A robot's turning axis needs a dog that pushes a slider in the fixed base against its buffer. The blow reaches 14 kN at 119 mm radius.

The dog hangs under the flange of the turning reducer case. Take that face and the turning axis as datum. Two M10 screws at 116.5 mm radius, 15° either side of the dog's middle, pass up through it and the flange. The flange also has a 10 mm pin hole on the middle line at 114 mm radius. A 10 × 24 mm dowel, pressed into the dog, stands 12 mm up into it. The slider's body, 19.4 mm wide, tops out 18.5 mm below the flange, and the dog should keep it from lifting. Its horn rises to 11 mm below the flange. When the slider reaches its buffer, the horn's near flank is 22° from the dog's middle. Free room lies between 199 and 276 mm diameter. Screw heads must not catch the slider.

The blow is too much for the screws alone. Two M10 at 25 kN grip about 2 × 25 × 0.15 = 7.5 kN by friction, against 14 kN. So a blind reamed hole, 12 mm deep, takes the dowel, which shares the load in shear.

The dog is a piece of a ring, 26 mm wide and 22° to each side, so its end face meets the horn squarely at the required angle. It is 18 mm thick. That leaves 0.5 mm over the slider's body, which therefore can't lift, and overlaps the horn by 7 mm in height. The contact is 19.4 × 7 mm, about 100 MPa at the full blow.

The 10 mm high screw heads sit in counterbores of the same depth, flush with the underside, with 8 mm of steel beneath them. C45 takes that pressure unhardened, but only 5 mm of steel backs the contact at a counterbore, so the blow needs a test. The dog is milled from flat bar and blackened.

The part in CadQuery (millimetres):

```python
"""Stop dog, drawn upside down: z = 0 is the face against the flange, and +z points down in the robot. The turning axis is z, and the dog's middle lies on +x."""

import math
import cadquery as cq

CLEARANCE = {3: 3.4, 4: 4.5, 5: 5.5, 6: 6.6, 8: 9, 10: 11, 12: 13.5, 16: 18}
COUNTERBORE = {4: 8, 5: 10, 6: 11, 8: 15, 10: 18, 12: 20, 16: 34}
DRILL_POINT = 140


def polar(r, angle):
    return r * math.cos(math.radians(angle)), r * math.sin(math.radians(angle))


REDUCER_PCD = 233
REDUCER_COUNT = 12
DOG_DOWEL = (10, 24)
DOG_DOWEL_R = 114
DOG_HALF = 22
DOG_WIDE = 26
DOG_THICK = 18
DOG_SEAT = 8
DOG_SPOTS = [polar(REDUCER_PCD / 2, a) for a in (180 / REDUCER_COUNT, -180 / REDUCER_COUNT)]

r0, r1 = (REDUCER_PCD - DOG_WIDE) / 2, (REDUCER_PCD + DOG_WIDE) / 2
dog = (
    cq.Workplane("XY")
    .moveTo(*polar(r0, -DOG_HALF))
    .lineTo(*polar(r1, -DOG_HALF))
    .threePointArc((r1, 0), polar(r1, DOG_HALF))
    .lineTo(*polar(r0, DOG_HALF))
    .threePointArc((r0, 0), polar(r0, -DOG_HALF))
    .close()
    .extrude(DOG_THICK)
    .faces(">Z")
    .workplane(origin=(0, 0, 0))
    .pushPoints(DOG_SPOTS)
    .cboreHole(CLEARANCE[10], COUNTERBORE[10], DOG_THICK - DOG_SEAT)
)

reamed_r, reamed_depth = DOG_DOWEL[0] / 2, DOG_DOWEL[1] / 2
core_r = (DOG_DOWEL[0] - 0.2) / 2
drilled_to = reamed_depth + 0.5  # chip room under a blind reamed hole
point = core_r / math.tan(math.radians(DRILL_POINT / 2))
dowel_hole = (
    cq.Workplane("XZ", origin=(DOG_DOWEL_R, 0, 0))
    .polyline([
        (0, 0),
        (reamed_r, 0),
        (reamed_r, reamed_depth),
        (core_r, reamed_depth),
        (core_r, drilled_to),
        (0, drilled_to + point),
    ])
    .close()
    .revolve(360, (0, 0, 0), (0, 1, 0))
)

result = dog.cut(dowel_hole)
```
